Between a robot's pedestal and the ring that holds its base reducer goes a spacer, which carries the whole arm. Measure from its lower face, on the column's axis.

Below lies a flange, 13 mm thick, with a recess 254 mm in diameter and 4 mm deep and eight M8 threads on a 271 mm circle, the first at 0°. Above, at 101 mm, sits the next ring. It has a spigot of 253.9 × 3.5 mm, and eight M8 screws on the same circle, turned by 22.5°, which reach 15 mm down. Both neighbours have a 248 mm bore, through which moving cables pass.

The column sees 2,000 N m of tilting and 900 N m of twist. Make 24 a year.

Strength hardly matters here: 2,000 N m on a 290/248 mm tube gives 2,000,000 / 1,114,000 = 1.8 MPa. The screws set the wall. S235 tube, turned, gives both centring fits.

The bore continues the neighbours' 248 mm, so the cables meet no step. The outside is 290 mm. In this 21 mm wall, a 14 mm counterbore on the 271 mm circle leaves 1.5 mm to the upper recess and 2.5 mm to the outside.

Below is a spigot of 253.9 × 3.5 mm, which stays 0.5 mm off the floor of its recess, so the flat faces carry the load. Above is a matching recess, 254 × 4 mm.

Eight holes take long screws down into the flange. Their heads sink 22 mm, so a standard 90 mm screw gets 11 mm of thread. Between them, eight M8 threads, 17 mm deep, take the ring above.

The model, in OpenSCAD:

```openscad
// Lower ring.

$fn = 96;

eps = 0.01;
WIDE_FIT = 0.1;
LEAD = 0.5;  // lead-in chamfer
M8_PITCH = 1.25;
M8_CORE = 6.8;
M8_CLEAR = 9;
M8_SPOT = 14;  // counterbores
LOWER_D = 290;
LOWER_H = 101;
COLUMN_BORE = 248;
COLUMN_SPIGOT = 254;
COLUMN_PCD = 271;
COLUMN_SINK = 22;

module ring(pcd, count, z = 0, start = 0) {
    for (k = [0 : count - 1])
        rotate([0, 0, start + 360 * k / count])
            translate([pcd / 2, 0, z])
                children();
}

module bore(d, depth) {
    translate([0, 0, -depth])
        cylinder(d = d, h = depth + eps);
}

// Blind thread, drilled three pitches deeper.
module tap(m, core, pitch, depth) {
    bore(m, depth);
    bore(core, depth + 3 * pitch);
}

module counterbore(clear, spot, depth, sink) {
    bore(clear, depth);
    bore(spot, sink);
}

function toward(p, q, distance) = p + (q - p) / norm(q - p) * distance;

// (diameter, z) or (diameter, z, chamfer) corners as (radius, z) points.
function chamfered(profile) =
    let (points = [for (c = profile) [c[0] / 2, c[1]]], n = len(points))
    [for (k = [0 : n - 1])
        each len(profile[k]) > 2
            ? [toward(points[k], points[(k + n - 1) % n], profile[k][2]),
               toward(points[k], points[(k + 1) % n], profile[k][2])]
            : [points[k]]];

COLUMN_RECESS = 4;
RING_FOOT = [
    [COLUMN_BORE, -3.5],
    [COLUMN_SPIGOT - WIDE_FIT, -3.5, LEAD],
    [COLUMN_SPIGOT - WIDE_FIT, 0]
];
LOWER_RING = [
    each RING_FOOT,
    [LOWER_D, 0, LEAD],
    [LOWER_D, LOWER_H, 0.8],
    [COLUMN_SPIGOT, LOWER_H, LEAD],
    [COLUMN_SPIGOT, LOWER_H - COLUMN_RECESS],
    [COLUMN_BORE, LOWER_H - COLUMN_RECESS]
];

difference() {
    rotate_extrude($fn = 360)
        polygon(chamfered(LOWER_RING));
    ring(COLUMN_PCD, 8, LOWER_H)
        counterbore(M8_CLEAR, M8_SPOT, LOWER_H + eps, COLUMN_SINK);
    ring(COLUMN_PCD, 8, LOWER_H, 22.5)
        tap(8, M8_CORE, M8_PITCH, 17);
}
```
